Three gaps in a toy quadcopter need a soft filler, and one part should serve them all: 300,000 pieces a year.

The first gap is between a flat round table, 10 mm across, on the plastic frame and the middle of the circuit board above it. The board is screwed down at its corners and carries the motion sensor, with rotors turning at 10,500 rpm nearby. The other two are between the frame's flat underside and the battery, a pouch 20 mm wide that slides in from the front along the gap. These two sit 8.5 mm ahead of and behind the frame's centre, where there is a 7 mm hole.

All three gaps are 1.0 mm high. In a hard landing the battery can rebound with about 5 N. The filler has to stay on the frame when the board or the battery is taken out.

Self-adhesive foam strip, cut on a steel-rule die, does this with no mould and no glue step. It sticks to the frame in all three places, so the board and the battery come away clean.

The strip is 1.5 mm thick. In a 1.0 mm gap it is squeezed by a third, so it presses on the board and on the battery even when the gaps vary a little, as they do with the frame's heights and the battery's thickness.

The table sets the outline. A 7 mm square with 1 mm corners measures 9.1 mm across its diagonal and lies fully on the 10 mm table; an 8 mm square would hang over. Under the frame the same square starts 5 mm from the centre, clear of the hole's edge at 3.5 mm. Two pads offer 96 mm² to the battery, so 5 N is about 0.05 MPa. The square has no right way round, which helps when it is placed by hand.

The model, in FreeCAD:

```python
"""Foam pad."""

import FreeCAD as App
import Part
from FreeCAD import Vector

FOAM_W = 7
FOAM_T = 1.5
FOAM_CORNER = 1

pad = Part.makeBox(FOAM_W, FOAM_W, FOAM_T, Vector(-FOAM_W / 2, -FOAM_W / 2, 0))
corners = [
    e
    for e in pad.Edges
    if abs(e.CenterOfMass.x) > FOAM_W / 2 - 0.01
    and abs(e.CenterOfMass.y) > FOAM_W / 2 - 0.01
]
pad = pad.makeFillet(FOAM_CORNER, corners)

result = pad
Part.show(result)
```
